A robot's counterbalancer is a drum that swings on two pins while its rod pulls with up to 50 kN, and this ring, 1,500 a year, joins the drum's two halves and holds the pins. From the point where the pins' axis crosses the rod's, the drum halves, Ø294 with a 3 mm wall, end 22 mm to each side along the rod, each with a 7 mm notch in its wall, square to the pins, for a 6 mm pin that keeps them in line; the Ø25 pins need 50 mm of hole from faces at ±164 mm, each with an M8 screw beyond its end, and carry their bearings' load at ±185 mm. Four M10 tie rods pass along the drum at 91 mm across the pins' axis and 135 mm along it, and inside run a Ø80 cylinder in the middle and a Ø80 vessel at 86 mm to each side, square to the pins.

A ring with two stout bosses and four lugs is a casting's shape, and ductile iron bears the pulsing pull. It is sand-cast and parted across the middle, with 1.5° of draft each way, and 2° in the ring's opening.

The ring is 52 mm thick. In each face a register 4 mm deep centres a drum half, and a 6 mm pin hole keeps the halves from turning.

Each pin carries 25 kN, 40 mm outside the drum's wall, so the boss sees 1,000 N m. At 64 by 42 mm, less the hole, that is about 56 MPa. The bosses run inward to 81 mm from the middle, to hold the M8 threads behind the 51 mm pin holes, and still pass the cylinder and both vessels.

The drum seats are turned and the pin holes reamed in line, so that the drum swings freely.

The part in CadQuery (millimetres):

```python
"""Trunnion yoke."""

import math
import cadquery as cq


def polar(r, angle, about=(0, 0)):
    return about[0] + r * math.cos(math.radians(angle)), about[1] + r * math.sin(math.radians(angle))


def corners(x, y):
    return [(x, y), (-x, y), (-x, -y), (x, -y)]


STOCK = 3
DRAFT = 1.5
LEAD_IN = 0.5
POINT = 0.6  # depth of a 118 degree drill point, in radii
PIVOT_D = 25  # the pivot pins push into their holes, and one M8 screw holds each
PIVOT_DRILL, PIVOT_DEPTH = 24.5, 51
THREAD_D, THREAD_DRILL = 8, 6.8
THREAD_DEPTH, THREAD_DRILL_DEPTH = 24, 26.5
DRUM_D = 294
DRUM_WALL = 3
YOKE_HALF = 26
DRUM_BORE, DRUM_SEAT = DRUM_D - 2 * DRUM_WALL, 4
DRUM_PIN_D = 6
LUG_R = 13
TIE_SPOTS = corners(*polar(163, 56))
TIE_CLEAR = 11
YOKE_R, YOKE_BOSS, YOKE_BOSS_LENGTH = 160, 164, 86

# The upper half of the ring, with the drum's seat and its lead-in
bore_r = DRUM_BORE / 2 - 7
bore_slope = math.tan(math.radians(2))
seat_r = (DRUM_D + 1) / 2
seat_z = YOKE_HALF - DRUM_SEAT
half = (
    cq.Workplane("XZ")
    .polyline([
        (bore_r - YOKE_HALF * bore_slope, 0),
        (YOKE_R, 0),
        (YOKE_R - YOKE_HALF * math.tan(math.radians(DRAFT)), YOKE_HALF),
        (seat_r + LEAD_IN, YOKE_HALF),
        (seat_r, YOKE_HALF - LEAD_IN),
        (seat_r, seat_z),
        (bore_r - DRUM_SEAT * bore_slope, seat_z),
    ])
    .close()
    .revolve(360, (0, 0), (0, 1))
)

# Lugs for the ties
lugs = cq.Workplane("XY").pushPoints(TIE_SPOTS).circle(LUG_R).extrude(YOKE_HALF, taper=DRAFT)
half = half.union(lugs)

# Bosses for the pivot pins
boss_outline = cq.Sketch().rect(64, YOKE_BOSS_LENGTH).vertices().fillet(8)
for side in (1, -1):
    boss = (
        cq.Workplane("XY", origin=(0, side * (YOKE_BOSS + STOCK - YOKE_BOSS_LENGTH / 2), 0))
        .placeSketch(boss_outline)
        .extrude(YOKE_HALF - 5, taper=DRAFT)
    )
    half = half.union(boss)

yoke = half.union(half.mirror("XY"))

# Machined boss face, pin hole with its drill point, and the screw's thread
pin_floor = YOKE_BOSS - PIVOT_DEPTH
point_tip = pin_floor - POINT * PIVOT_DRILL / 2
pivot = (
    cq.Workplane("XY")
    .polyline([
        (0, YOKE_BOSS + STOCK + 1),
        (50, YOKE_BOSS + STOCK + 1),
        (50, YOKE_BOSS),
        (PIVOT_D / 2, YOKE_BOSS),
        (PIVOT_D / 2, pin_floor),
        (PIVOT_DRILL / 2, pin_floor),
        (THREAD_D / 2, point_tip + POINT * THREAD_D / 2),
        (THREAD_D / 2, pin_floor - THREAD_DEPTH),
        (THREAD_DRILL / 2, pin_floor - THREAD_DEPTH),
        (THREAD_DRILL / 2, pin_floor - THREAD_DRILL_DEPTH),
        (0, pin_floor - THREAD_DRILL_DEPTH),
    ])
    .close()
    .revolve(360, (0, 0), (0, 1))
)
yoke = yoke.cut(pivot).cut(pivot.mirror("XZ"))

# Tie holes and the drum's pin hole
tie_holes = cq.Workplane("XY").pushPoints(TIE_SPOTS).circle(TIE_CLEAR / 2).extrude(YOKE_HALF + 1, both=True)
drum_pin_hole = (
    cq.Workplane("XY")
    .center(0.5 - DRUM_BORE / 2, 0)
    .circle(DRUM_PIN_D / 2)
    .extrude(YOKE_HALF, both=True)
)
yoke = yoke.cut(tie_holes).cut(drum_pin_hole)

result = yoke
```
